- Two of these, half a turn apart, locate a filter plate on a vacuum carrier and hold down the margin of its soft seal.
- Datum: the middle of the plate, and the carrier's flat aluminium land.
- Plate: 127.76 x 85.48 mm at its foot. It is set in from above by hand and needs up to 0.7 mm of play. Fingers need 40 mm free at the middle of both long sides.
- Seal: silicone of 20 Shore A, 89.8 x 132 mm outside, 2 mm thick, in a seat 90.6 x 132.8 mm and 1.6 mm deep. Its margin must be squeezed level with the land.
- That squeeze pushes back with about 0.14 N/mm², or 23 N along each short side.
- Land: reaches at least 51.2 mm to each side and 70.2 mm lengthwise from the middle. It may be tapped 5 mm deep. The carrier's rim stands 4.4 mm above it.
- Buffer, ethanol. 2,000 a year.

Fingers must reach the plate at both long sides, so a closed ring is no use. Each frame is a U round one end of the plate, and its legs stop 20 mm from the middle. Together they form a nest of 86.2 x 128.4 mm and cover 1.8 mm of the seal's margin.

The thickness comes from the seal. It pushes up with 23 N along the end bar, which is 5.3 mm wide and held 96 mm apart. At 4 mm thick the bar bows by less than 0.2 mm. At 2 mm it would be eight times as limp, and the seal would push it away by most of the 0.4 mm of squeeze.

The outline is laser-cut from flat 6061. A mill then adds a 1.5 mm bevel along the upper inner edge, which guides the plate in, and two countersunk holes. These lie 47.8 mm from the middle, centred on the 6.4 mm of flat top that the bevel leaves on each leg. The M2.5 heads must sink in, so that the plate cannot catch on them. In countersinks 5 mm wide they could stand up to 0.25 mm proud, so these are 5.5 mm wide, which leaves 0.45 mm of the flat on each side. The aluminium is left bare; how well it stands buffer is to be tested.

The part in OpenSCAD (millimetres):

```openscad
// Locating frame. Two of them form an SBS nest, with room for fingers between them.

$fn = 96;
eps = 0.01;

NEST_X = [-43.4, 42.8];
NEST_Y = [-64.45, 63.95];
FINGERS = [[-51, 66], [-20, 20]];
FRAME = [102, 139];
FRAME_T = 4;
FRAME_LEAD = 1.5;
FRAME_SCREWS = [for (x = [-47.8, 47.8], y = [-52, 52]) [x, y]];
NEST = [NEST_X[1] - NEST_X[0], NEST_Y[1] - NEST_Y[0]];
NEST_R = 1.5;
SCREW_R = 1.35;
SCREW_HEAD_R = 2.75;  // lets an M2.5 head lie flush

milled = true;

// Block with rounded corners; its walls lean outwards by flare over the height.
module rounded_block(size, r, h, flare = 0) {
    hull()
        for (x = [-1, 1], y = [-1, 1])
            translate([x * (size[0] / 2 - r), y * (size[1] / 2 - r), 0])
                cylinder(h = h, r1 = r, r2 = r + flare);
}

module nest_lead() {
    translate([0, 0, FRAME_T - FRAME_LEAD - eps])
        rounded_block([NEST[0] - 2 * eps, NEST[1] - 2 * eps], NEST_R - eps,
                      FRAME_LEAD + 2 * eps, FRAME_LEAD + 2 * eps);
}

// 90 degree countersunk through hole, with its head at z = 0.
module countersunk_hole() {
    sink = SCREW_HEAD_R - SCREW_R;
    translate([0, 0, -FRAME_T - eps])
        cylinder(h = FRAME_T + 2 * eps, r = SCREW_R);
    translate([0, 0, -sink])
        cylinder(h = sink + eps, r1 = SCREW_R, r2 = SCREW_HEAD_R + eps);
}

module frame() {
    difference() {
        rounded_block(FRAME, 4, FRAME_T);
        translate([0, 0, -eps])
            rounded_block(NEST, NEST_R, FRAME_T + 2 * eps);
        if (milled) {
            nest_lead();
            for (p = FRAME_SCREWS)
                translate([p[0], p[1], FRAME_T])
                    countersunk_hole();
        }
        translate([-FRAME[0] / 2 - 1, FINGERS[1][1] - FRAME[1], -1])
            cube([FRAME[0] + 2, FRAME[1], FRAME_T + 2]);
    }
}

frame();
```
